- Seals the bolted cover of a transformer tank, above the oil, against 50 kPa of gas and oil vapour inside and rain outside.
- Datum: middle of the front plate's back face, 6 mm behind the tank's front; x along it, y backward.
- Seat: front rim y 0 to 40 mm; side rims x ±769 to ±819; rear rim y 548 to 598.
- Steel stops 5 mm high and 6 mm wide run along the seat's outer edges and set the fitted gap.
- M10 bolts pass through: thirteen at y 20 and fifteen at y 577, both at 114 mm pitch about x 0; five a side at x ±798, y 25 to 445 at 105 mm pitch.
- Mineral oil, −25 °C to a hot transformer's temperature.
- 300 a year.

Oil and its vapour call for nitrile rubber. A flat gasket cut from sheet needs no mould at 300 a year, and cutting it in one piece leaves no corner joints to leak.

The stops fix the gap at 5 mm, so the sheet's thickness sets the squeeze: 6 mm gives 1 / 6 = 17 %, enough to seal without crushing the rubber.

The outer edge stays 2 mm inside the stops. Squeezed rubber must go somewhere; it fills that gap and then spreads inward. The inner edge is flush with the rims, which makes strips 42 mm wide at sides and rear and 32 mm at the front.

The 38 holes are 12 mm, 1 mm clear of the bolts all round. Between holes and tank there remain 23 mm of unbroken rubber, and 14 mm at the front, so the bolts lie outside the seal.

The model, in FreeCAD:

```python
"""Cover gasket."""

import FreeCAD as App
import Part
from FreeCAD import Vector

TANK_D = 560
TANK_L = 1550
FRONT_T = 6
SHELL_T = 6
RIM_W = 50
FRONT_RIM = (40, 25)
COVER_GASKET = 6
INNER_L = TANK_L - 2 * SHELL_T
INNER_D = TANK_D - FRONT_T - SHELL_T
RIM_BOLT_OUT = 23
COVER_PITCH = 114
GASKET_STOP_W = 6
SIDE_BOLT_Y = [25 + 105 * k for k in range(5)]  # from the front plate
REAR_RIM_BOLTS = [(k * COVER_PITCH, INNER_D + SHELL_T + RIM_BOLT_OUT) for k in range(-7, 8)]
RIM_BOLTS = REAR_RIM_BOLTS + [(s * (TANK_L / 2 + RIM_BOLT_OUT), y) for s in (-1, 1) for y in SIDE_BOLT_Y]
COVER_BOLTS = [(k * COVER_PITCH, FRONT_RIM[0] / 2) for k in range(-6, 7)]


def about(size, middle=0):
    return middle - size / 2, middle + size / 2


def block(xs, ys, zs):
    size = [b - a for a, b in (xs, ys, zs)]
    return Part.makeBox(*size, Vector(xs[0], ys[0], zs[0]))


edge = GASKET_STOP_W + 2
gasket = block(about(INNER_L + 2 * (RIM_W - edge)), (edge, INNER_D + RIM_W - edge), about(COVER_GASKET))
opening = block(about(INNER_L), (FRONT_RIM[0], INNER_D), about(COVER_GASKET))
holes = [
    Part.makeCylinder(12 / 2, COVER_GASKET, Vector(x, y, -COVER_GASKET / 2))
    for x, y in RIM_BOLTS + COVER_BOLTS
]

result = gasket.cut([opening] + holes)
Part.show(result)
```
